A switch shaft stops in three positions 60° apart, and this part lets a sprung latch hold it in each, works a shutter and signals the position. It sits on a 12 mm shaft end with flats 9.5 mm apart, in 4 mm between shoulder and clip; with the shaft at "open", the flats lie parallel to the 0° line, the shutter's 6 mm pin stands at 0°, 22 mm from the axis, and the latch at 180°, its nose of 6 mm radius pressing inward with 123 N against clockwise turning, its centre 33 mm out. Switch plungers ride at 30 mm radius and must drop 2.5 mm: at 60° when "closed" (shaft 60° clockwise), at -60° when "earthed" (60° anticlockwise), at 240° when "open" or "earthed". The contacts, about 4 kg, hang on an 80 mm crank that is level at "open", 60° up at "earthed" and 60° down at "closed"; 3,000 a year, greased.

Three notches in a disc of 30 mm radius, at 120°, 180° and 240°, hold the latch. They also serve the switches: as the shaft turns, a notch comes to rest under each plunger only where it must drop, and all three are over 3 mm deep.

The flanks follow the contacts' weight. At "open" it pulls with 4 × 9.81 × 0.08 = 3.1 N m. Flanks at 45° to the radius hold 123 × 0.033/tan 45° = 4.1 N m; at 60° they would at first hold only some 60% of that and let the contacts sag. At "earthed" the weight has half the lever, so 60° is enough. At "closed" it helps, and 80° will do. The depths differ so that the nose always rests about 33 mm out.

The nose rubs on a line only 4 mm long, so the cam is of 16MnCr5, case hardened. It is flat, so a laser cuts it, and the shutter's pin is a spring pin, which holds in its hole without grinding. The shaft's hole has matching flats, with 0.1 mm of play.

The part in build123d (millimetres):

```python
"""Detent cam. A notch for each position; its pin works the shutter."""

import math
from build123d import *

CUT = Mode.SUBTRACT


def polar(radius, angle, about=(0, 0)):
    return (about[0] + radius * math.cos(math.radians(angle)), about[1] + radius * math.sin(math.radians(angle)))


HOLE_GAP = 0.1
THROW = 60
CAM_T = 4
NOSE_D = 12
NOSE_FLATS = 9.5
CAM_R, CAM_PIN_R = 30, 22
NOTCHES = [(180 - THROW, 26, 60), (180, 24.5, 45), (180 + THROW, 26.9, 80)]  # way, root, flank; the steep one holds the open contacts against their weight


def outline(corners):
    """A sketch through corners (a, b) or (a, b, radius)."""
    points, runs = [Vector(*c[:2]) for c in corners], []
    for k, corner in enumerate(corners):
        here = points[k]
        if len(corner) < 3 or not corner[2]:
            runs.append([here])
            continue
        back, on = (points[k - 1] - here).normalized(), (points[(k + 1) % len(points)] - here).normalized()
        half, radius = math.acos(back.dot(on)) / 2, corner[2]
        reach = radius / math.tan(half)
        runs.append([here + back * reach, here + (back + on).normalized() * (radius / math.sin(half) - radius), here + on * reach])
    with BuildSketch(mode=Mode.PRIVATE) as sketch:
        with BuildLine():
            for run, after in zip(runs, runs[1:] + runs[:1]):
                if len(run) == 3:
                    ThreePointArc(*run)
                Line(run[-1], after[0])
        make_face()
    return sketch.sketch


def flatted(d, flats):
    """A round with two flats along x."""
    with BuildSketch(mode=Mode.PRIVATE) as sketch:
        Circle(d / 2)
        Rectangle(d + 2, flats, mode=Mode.INTERSECT)
    return sketch.sketch


def holes(d, spots):
    """Round holes in the open sketch."""
    with Locations(*spots):
        Circle(d / 2, mode=CUT)


with BuildPart() as part:
    with BuildSketch():
        Circle(CAM_R)
        for way, radius, flank in NOTCHES:
            root = polar(radius, way)
            add(outline([(*root, 2), polar(12, way - flank, root), polar(2 * CAM_R, way), polar(12, way + flank, root)]), mode=CUT)
        add(flatted(NOSE_D + HOLE_GAP, NOSE_FLATS + HOLE_GAP), mode=CUT)
        holes(6, [(CAM_PIN_R, 0)])
    extrude(amount=CAM_T)

result = part.part
```
